This piece is the side rail of a small tracked toy vehicle. It carries two wheel axles and everything between them. Positions are from the point midway between the axles, with x along the rail.

- Axles at x = ±61.6 mm. At each, a square bearing carrier, 10.48 mm wide and 3 mm deep, presses in from the outer face.
- M4 bolts, or M3 motor screws 17 mm apart with 7 mm washers, sit on either side of each axle on the centre line.
- Countersunk M4 screws enter from outside at x = ±8.8, ±17.6 and ±35.2 mm. Their 90° heads are 7 mm across with a 0.3 mm land, and may stand 1.2 mm proud.
- Other pieces bolt on anywhere with M4 screws, in three rows on an 8.8 mm grid.
- Load: 50 N down at the middle, carried at the axles.
- Nothing lower than 16 mm below the axle line.
- Indoor use; 10,000 a year.

The rail is a flat grid of holes, needed 10,000 times a year, so I mould it in ABS with every hole formed in the tool. It is 149.2 × 26 × 4 mm. The outline drafts 1° each way from mid-thickness.

Three rows of 17 places give 49 holes of 4.2 mm for M4. The other two places, second from each end, are 10.4 mm square windows that grip the carriers by 0.08 mm. A 0.3 mm chamfer leads them in. Between a window and the nearest hole 1.5 mm of wall remains, or 0.8 mm at the chamfered faces.

Six holes on the centre line have 6.4 mm countersinks on one face. A 7 mm head then stands 0.6 mm proud, half of what is allowed.

The load bends the rail on edge: 50 N × 123.2 mm / 4 = 1,540 N mm. At the middle, across three holes, that is about 6 MPa, which ABS carries easily.

The part in FreeCAD (millimetres):

```python
"""Long plate."""

import math

import FreeCAD as App
import Part
from FreeCAD import Vector

GRID = 8.8
PLATE_W, PLATE_T, PLATE_CORNER, PLATE_EDGE = 26, 4, 2, 0.5
LONG_HOLES = 17
HOLE_D, HOLE_CHAMFER = 4.2, 0.4  # clearance for M4
SINK_D, RAIL_SINKS = 6.4, (1, 2, 4)  # countersinks under the screws' heads; in a rail, so many holes from the middle
WINDOW, WINDOW_CORNER, LEAD_IN = 10.4, 0.6, 0.3
DRAFT = 1
holes = LONG_HOLES
sunk = [(i, 0) for i in RAIL_SINKS]


def rounded_rectangle(length, width, radius, z):
    x, y = length / 2 - radius, width / 2 - radius
    corners = [(x, y), (-x, y), (-x, -y), (x, -y)]
    arcs = [
        Part.makeCircle(radius, Vector(cx, cy, z), Vector(0, 0, 1), 90 * n, 90 * n + 90)
        for n, (cx, cy) in enumerate(corners)
    ]
    edges = []
    for n, arc in enumerate(arcs):
        following = arcs[(n + 1) % 4]
        start = arc.valueAt(arc.LastParameter)
        end = following.valueAt(following.FirstParameter)
        edges += [arc, Part.makeLine(start, end)]
    return Part.Wire(edges)


window_x = (holes - 3) / 2 * GRID
spots = [((i - (holes - 1) / 2) * GRID, j * GRID) for i in range(holes) for j in (-1, 0, 1) if j or i not in (1, holes - 2)]
top = PLATE_T / 2

# upper half, drafted from the middle plane, then mirrored
length = 2 * window_x + PLATE_W
inset = top * math.tan(math.radians(DRAFT))
half = Part.makeLoft(
    [
        rounded_rectangle(length, PLATE_W, PLATE_CORNER, 0),
        rounded_rectangle(length - 2 * inset, PLATE_W - 2 * inset, PLATE_CORNER - inset, top),
    ],
    True,
    True,
)
half = half.makeFillet(PLATE_EDGE, [e for e in half.Edges if e.CenterOfMass.z > top - 0.001])
plate = half.fuse(half.mirror(Vector(0, 0, 0), Vector(0, 0, 1)))

# windows, with a lead-in on both sides
window = Part.Face(rounded_rectangle(WINDOW, WINDOW, WINDOW_CORNER, -top)).extrude(Vector(0, 0, PLATE_T))
plate = plate.cut([window.translated(Vector(x, 0, 0)) for x in (-window_x, window_x)])
rims = [
    e
    for e in plate.Edges
    if abs(e.CenterOfMass.z) > top - 0.001
    and abs(abs(e.CenterOfMass.x) - window_x) < WINDOW / 2 + 0.01
]
plate = plate.makeChamfer(LEAD_IN, rims)

# holes, chamfered at both ends
r = HOLE_D / 2
profile = Part.makePolygon([
    Vector(0, 0, -top),
    Vector(r + HOLE_CHAMFER, 0, -top),
    Vector(r, 0, -top + HOLE_CHAMFER),
    Vector(r, 0, top - HOLE_CHAMFER),
    Vector(r + HOLE_CHAMFER, 0, top),
    Vector(0, 0, top),
    Vector(0, 0, -top),
])
hole = Part.Face(profile).revolve(Vector(0, 0, 0), Vector(0, 0, 1), 360)
plate = plate.cut([hole.translated(Vector(x, y, 0)) for x, y in spots])

# 90 degree countersinks, on the upper side only
sink = Part.makeCone(0, SINK_D / 2, SINK_D / 2, Vector(0, 0, top - SINK_D / 2))
plate = plate.cut([sink.translated(Vector(way * i * GRID, j * GRID, 0)) for i, j in sunk for way in (-1, 1)])

result = plate
Part.show(result)
```
